A pair of these cranks lifts a mower's cutting deck. An actuator pushes the upper end forward, and the deck hangs on the rear end. Positions are from the pivot, with the deck raised; angles are upward from the rearward horizontal.

- Pivot pin: 11.9 mm, at 0.
- Actuator screw: M8, at 92 mm and 110 degrees.
- Tie-rod pin: 11.9 mm, at 63 mm on the same line.
- Deck pin: 11.9 mm, at 152 mm and 14 degrees.
- A 30 mm cross tube, at 50 mm and 14 degrees, is welded to both levers.
- Gap between deck hanger and pivot boss: 13 mm. The lever must run free in it, though the weldments on either side may each be a millimetre out.
- Load: 2,500 N from a stalled actuator, acting 24 mm outside the lever's outer face and mainly across the upright.
- Swing 48 degrees; outdoors; 1,000 a year.

The actuator pushes beside the lever, so it twists the upright as well as bending it. In a 10 mm plate, which leaves 1.5 mm a side in the gap, the force is 29 mm from mid-thickness: 2,500 x 29 = 72 N m. The weakest place is the tie-rod hole, where about 10 mm of metal is left on either side. Taken as two separate square bars, they see some 175 MPa in shear. S235 yields in shear near 136 MPa, S355 near 205, so I use S355.

The outline is laser-cut: a 20 mm radius round the pivot, tapering to 14 mm at both ends, with an 8 mm fillet in the corner between the arms. Round the cross tube it swells to 51 mm, which leaves 10 mm of metal beside the weld. The three pin holes are cut small and reamed to 12 mm after welding.

CAD program (CadQuery, mm):

```python
"""Front lever."""

from math import acos, cos, degrees, radians, sin
import cadquery as cq

lever_lean, lever_r, tie_r = 20, 92, 63
arm_l = 152
arm_rise = 14
lever_t = 10
lever_hub_r = 20
lever_end_r = 14
torque_at = 50
torque_d = 30
pin_hole = 12
eye_screw_hole = 8.2


def polar(r, angle, centre=(0, 0)):
    return centre[0] + r * cos(radians(angle)), centre[1] + r * sin(radians(angle))


lever_top, lever_tie, arm_end = polar(lever_r, 90 + lever_lean), polar(tie_r, 90 + lever_lean), polar(arm_l, arm_rise)


def arm(length, angle):
    """What a taut band encloses round the hub and the end of an arm."""
    end = polar(length, angle)
    leave = degrees(acos((lever_hub_r - lever_end_r) / length))
    return (
        cq.Workplane("XY")
        .moveTo(*polar(lever_hub_r, angle + leave))
        .threePointArc(polar(lever_hub_r, angle + 180), polar(lever_hub_r, angle - leave))
        .lineTo(*polar(lever_end_r, angle - leave, end))
        .threePointArc(polar(lever_end_r, angle, end), polar(lever_end_r, angle + leave, end))
        .close()
        .extrude(lever_t)
    )


torque_hole = polar(torque_at, arm_rise)

# the two arms, with the inner corner between them rounded
body = arm(lever_r, 90 + lever_lean).union(arm(arm_l, arm_rise))
body = (
    body.edges("|Z")
    .edges(cq.selectors.NearestToPointSelector((*polar(lever_hub_r, 60), lever_t / 2)))
    .fillet(8)
)

boss = cq.Workplane("XY").moveTo(*torque_hole).circle((torque_d + 2 * lever_t + 1) / 2).extrude(lever_t)

result = (
    body.union(boss)
    .faces(">Z")
    .workplane(origin=(0, 0, 0))
    .pushPoints([(0, 0), lever_tie, arm_end])
    .hole(pin_hole)
    .pushPoints([lever_top])
    .hole(eye_screw_hole)
    .pushPoints([torque_hole])
    .hole(torque_d + 0.3)
)
```
